- Closes the grid connection under a wall-hung inverter and carries its cable entries. Fitters take it off to connect the cable. Outdoors, near the ground, hosed (IP66).
- Datum: x away from the wall and y across, from the middle of the M4 threads at (±65.5, ±88); z from the box's underside.
- Foam on the underside, 3 mm thick, to be squeezed to 2 mm.
- The M4 nuts sit in 6.4 mm holes in the underside, 0.6 mm deep.
- Encloses a terminal block, 133×188 mm down to z −5, with 19 mm notches at the threads.
- Entries at x 21: M50 at y −5, M25 at y 60. Their locknuts inside are 8 and 6 mm high. Unused entries get plugs with heads 58 and 31 mm across, 4 mm high, which should not stand out.
- Cores of 35 mm² need 96 mm between the M50 nut and the terminals at z 24.
- Room: x −74 to 71, y ±110, down to z −96.
- 4,000 pieces a year.

Depth follows from the cable. The nut's top lies at z −72.5, which leaves the cores 96.5 mm; 8 mm of nut, 3 mm of wall and a 4.5 mm recess for the plug bring the lowest face to z −88. That is still 8 mm inside the room.

The four threads lie within the terminal block's outline, where ears outside the walls could not reach them. The four screws lie in open pockets in the long sides instead, where a driver reaches them from below. The outside is 141×216 mm.

Round each screw a stop rises 2 mm above the rim and meets the box. The foam is then squeezed by a third, as long as the screws are set to 0.5 N·m. The nuts' holes leave each 8 mm stop only 18 mm² to bear on: 0.5 N·m, about 625 N, presses it with 35 MPa, and from about 0.9 N·m on the polycarbonate yields.

A deep cup with pockets and recesses calls for moulding. Walls are 3 mm throughout, with 1° of draft. Polycarbonate takes knocks near the ground, and its V0 grade suits a housing round mains terminals. The grade must also be UV-stabilised, as plain polycarbonate turns brittle outdoors.

The part in CadQuery (millimetres):

```python
"""Terminal cover. Its rim lies on z = 0, 2 mm under the box, so the brief's z is 2 less."""

import math
import cadquery as cq

CLEAR = {3: 3.4, 4: 4.5, 5: 5.5, 6: 6.6, 8: 8.4}  # clearance holes by thread
PANEL_PLAY = 0.3  # a panel hole over the thread that passes it
ROOT_R = 0.8  # inside corners of mouldings and castings
BOX_LOW = 96
AC_X, AC_DEEP, AC_LOW, AC_STEP, AC_CHAMFER = 179, 141, 8, 4.5, (5.5, 11)
AC_W = 216
AC_R = 10
AC_WALL = 3
AC_DRAFT = 1
AC_STEP_X = 150
AC_SCREWS, AC_POCKET = [(x, y) for x in (-65.5, 65.5) for y in (-88, 88)], 11  # the screws lie in open pockets of the long sides
AC_STOP = 2
STOP_D = 9
GLAND_X, GLANDS = 200, [(-5, 50, 68), (60, 25, 40)]  # y from the cover's middle, thread, seat


def creases(part, inside):
    """The edges at which two faces form an inside or an outside corner, without those on z = 0, where the tool parts."""
    solid = part.solids().val()
    found = []
    for edge in solid.Edges():
        middle = edge.positionAt(0.5)
        n = [face.normalAt(middle).normalized() for face in edge.ancestors(solid, "Face").Faces()]
        if len(n) == 2 and n[0].getAngle(n[1]) > math.radians(30) and abs(middle.z) > 0.01:
            if solid.isInside(middle + (n[0] - n[1]) * 0.1) == inside:
                found.append(edge)
    return found


def downward(x, z):
    """A workplane that faces down."""
    return cq.Workplane(cq.Plane((x, 0, z), (1, 0, 0), (0, 0, -1)))


def outline(short, inset):
    return cq.Sketch().rect(AC_DEEP - short - 2 * inset, AC_W - 2 * inset).vertices().fillet(AC_R - inset)


def terminal_cover_form(inset):
    """The solid within the terminal cover's outer or inner skin. The rim lies on z = 0."""
    deep = BOX_LOW - AC_STOP - AC_LOW - inset
    run, rise = AC_CHAMFER[0] - inset / 4, AC_CHAMFER[1] - inset / 2
    draft = math.radians(AC_DRAFT)
    low = rise * math.cos(draft)  # the chamfer's height; rise runs along the drafted wall
    lean = math.degrees(math.atan2(run + rise * math.sin(draft), low))
    front = cq.Workplane("XY").box(AC_DEEP, 2 * AC_W, 4 * BOX_LOW, centered=(False, True, True))
    form = None
    for short, shallow in ((0, AC_STEP), (AC_STEP_X - AC_X + AC_DEEP / 2, 0)):  # the whole tub, and its deeper front
        floor = deep - shallow
        high = floor - low
        tub = downward(short / 2, 0).placeSketch(outline(short, inset)).extrude(high, taper=AC_DRAFT)
        tub = tub.union(
            downward(short / 2, -high)
            .placeSketch(outline(short, inset + high * math.tan(draft)))
            .extrude(low, taper=lean)
        )
        levels = (floor, high) if inset else (floor,)
        tub = tub.edges().filter(lambda e: any(abs(e.Center().z + z) < 0.01 for z in levels)).fillet(1.5)
        form = form.cut(front).union(tub) if form else tub  # the deeper front takes the place of the shallow one

    x = GLAND_X - AC_X
    for y, _, seat in GLANDS:  # sunk seats keep the blanking plugs flush
        form = form.cut(
            cq.Solid.makeCone(seat / 2 + inset + 1, seat / 2 + inset, AC_STEP, cq.Vector(x, y, -deep), cq.Vector(0, 0, 1))
        )
        axis = cq.selectors.BoxSelector((x - 1, y - 1, -deep - 1), (x + 1, y + 1, -deep + AC_STEP + 1))
        form = form.edges("%CIRCLE").edges(axis).fillet(ROOT_R)

    wide = AC_POCKET + 2 * inset
    form = form.cut(
        downward(0, inset - AC_WALL)
        .pushPoints([(x + math.copysign(AC_POCKET / 2, x), y) for x, y in AC_SCREWS])
        .slot2D(AC_POCKET + wide, wide)
        .extrude(deep, taper=-AC_DRAFT)
    )
    return form.newObject(creases(form, not inset)).fillet(ROOT_R)


cover = terminal_cover_form(0).cut(terminal_cover_form(AC_WALL))

stop_r = STOP_D / 2 - 0.5
cover = cover.union(cq.Workplane("XY").pushPoints(AC_SCREWS).circle(stop_r).extrude(AC_STOP))
cover = (
    cover.edges("%CIRCLE")
    .filter(lambda e: abs(e.Center().z) < 0.01 and abs(e.radius() - stop_r) < 0.01)
    .fillet(ROOT_R)
)
cover = cover.faces(">Z").workplane(origin=(0, 0, 0)).pushPoints(AC_SCREWS).hole(CLEAR[4])

for y, thread, _ in GLANDS:  # standard faces: gland holes M50 and M25
    cover = cover.faces(">Z").workplane(origin=(GLAND_X - AC_X, y, 0)).hole(thread + PANEL_PLAY)

result = cover
```
